Under each alumina plate of a power module, 31.5 x 39.5 x 0.32, a conducting layer must take the heat of two 10 x 10 chips, 640 W together, and offer a face that solders to a copper base. The plate's upper side carries copper tracks 0.3 thick inside a centred 29.5 x 37.5 outline, put on in the same furnace pass, and the plate must not warp as it cools. The layer is earthed and the tracks are tested at 2,000 V against it, so at least 0.8 of the plate's edge stays bare all round; the plant can't etch, and 200,000 are needed a year.

Warping settles the thickness: the foil is 0.3, like the tracks, so both faces of the ceramic are pulled nearly alike. It also takes the tracks' outer outline, 29.5 x 37.5, which leaves 1 of bare alumina all round.

OFHC copper is oxidised and bonded directly to the ceramic, with no filler between them to slow the heat. Even if all 640 W crossed only under the chips' 200 mm², the drop through the foil would be 640 x 0.0003 / (390 x 0.0002), about 2.5 K.

With no etching available, it is blanked from foil as a plain rectangle with 0.4 corner radii.

The model, in build123d:

```python
"""Backing foil."""

from build123d import *

FOIL_T = 0.3
FOIL_R = 0.4
CERAMIC_L = 31.5
CERAMIC_W = 39.5
BORDER = 1
COPPER_L, COPPER_W = CERAMIC_L - 2 * BORDER, CERAMIC_W - 2 * BORDER


def mirrored(*half):
    """An outline that is symmetric about x, from its corners on the +y side."""
    return [(x, -y) for x, y in half] + list(half[::-1])


def oblong(length, width):
    return mirrored((-length / 2, width / 2), (length / 2, width / 2))


BACKING = oblong(COPPER_L, COPPER_W)
outline = BACKING

with BuildPart() as copper:
    with BuildSketch():
        Polygon(*outline, align=None)
        fillet(vertices(), FOIL_R)
    extrude(amount=FOIL_T)

result = copper.part
```
